We need 10,000 a year of the right-hand wall for a sheet-steel battery case that stands outdoors under the eaves and must be IP65. Measured from the front frame's rear face and the floor's underside, top, floor and back are one folded 1.5 mm sheet, 449 mm high with 3 mm outside bends and cut flush at the side; only the back, 172 mm behind the frame, runs on past the wall, with a relief 2 mm wide and 6 mm high at each end. The 1.5 mm frame has locating slots 12.3 mm high at 69 and 359 mm, an M40 relief valve sits 100 mm back and 209 mm up, and the wall carries 600 N down from a stacked unit, or 1,060 N up in a handle's proof test, between a stiffener under the top and a foot rail outside its lowest 17 mm.

The wall has to close a folded shell without leaks, so I make it a flat plate that lies on the shell's cut edges. An error in a bend then shifts the edge under the plate but opens no gap for the seam weld.

It is 1.5 mm DC01, the same as the sheets it is welded to, pierced and blanked in one stroke. At 10,000 a year the die pays, and nothing needs folding.

The blank locates itself. Two ears, 5.85 mm high, enter the reliefs of the back, and their corners are rounded to 3 mm like the shell's bends. Two tenons, 12 mm high and 1.5 mm long, fill the frame's slots and end flush with its front face.

The valve gets a 40.3 mm hole. The section there is (172 - 40.3) x 1.5 = 198 mm², so the proof load gives only 1,060 / 198 = 5.4 MPa.

The model, in FreeCAD:

```python
"""Right wall. X runs to the back, Y up and Z out of the case.

The frame's rear face lies on x = -55, the floor's underside on y = 41 and the wall's inner face on z = 0.
"""

import FreeCAD as App
import Part
from FreeCAD import Vector

HEIGHT = 490
DEPTH = 240
FRONT, BACK = -DEPTH / 2, DEPTH / 2
SHEET = 1.5  # case and side covers; also their inside bend radius
RELIEF_L = 6
COVER_DEEP = 60
RIM_Y = FRONT + COVER_DEEP
TENON_W, TENON_Z, TENON_PLAY = 12, (110, 400), 0.15  # on the walls' front edges, to locate the frame
CASE_FLOOR = 41  # clears the handles of a module below
CASE_BACK = BACK - SHEET
GASKET_GAP = 3.5
FRAME_Y = RIM_Y + GASKET_GAP  # sealing face of the case
TUB_Y = FRAME_Y + SHEET
GLAND_PLAY = 0.3
VALVE_AT = (45, 250)
VALVE_D = 40


def span(x0, x1, y0, y1):
    """A rectangle between its edges, as thick as the sheet."""
    return Part.makeBox(x1 - x0, y1 - y0, SHEET, Vector(x0, y0, 0))


def wall_outline():
    """It covers the cut edges of top and floor. An ear enters each relief of the back, and two tenons enter the frame."""
    ear = RELIEF_L - TENON_PLAY
    outline = span(TUB_Y, CASE_BACK, CASE_FLOOR, HEIGHT)
    corners = [
        e for e in outline.Edges
        if e.CenterOfMass.x > CASE_BACK - 0.01 and abs(e.CenterOfMass.z - SHEET / 2) < 0.01
    ]
    outline = outline.makeFillet(2 * SHEET, corners)
    outline = outline.cut(span(CASE_BACK - SHEET, CASE_BACK, CASE_FLOOR + ear, HEIGHT - ear))
    tenons = [span(TUB_Y - SHEET, TUB_Y + SHEET, z - TENON_W / 2, z + TENON_W / 2) for z in TENON_Z]
    return outline.multiFuse(tenons).removeSplitter()


valve_hole = Part.makeCylinder((VALVE_D + GLAND_PLAY) / 2, SHEET + 2, Vector(*VALVE_AT, -1))
wall = wall_outline().cut(valve_hole)

result = wall
Part.show(result)
```
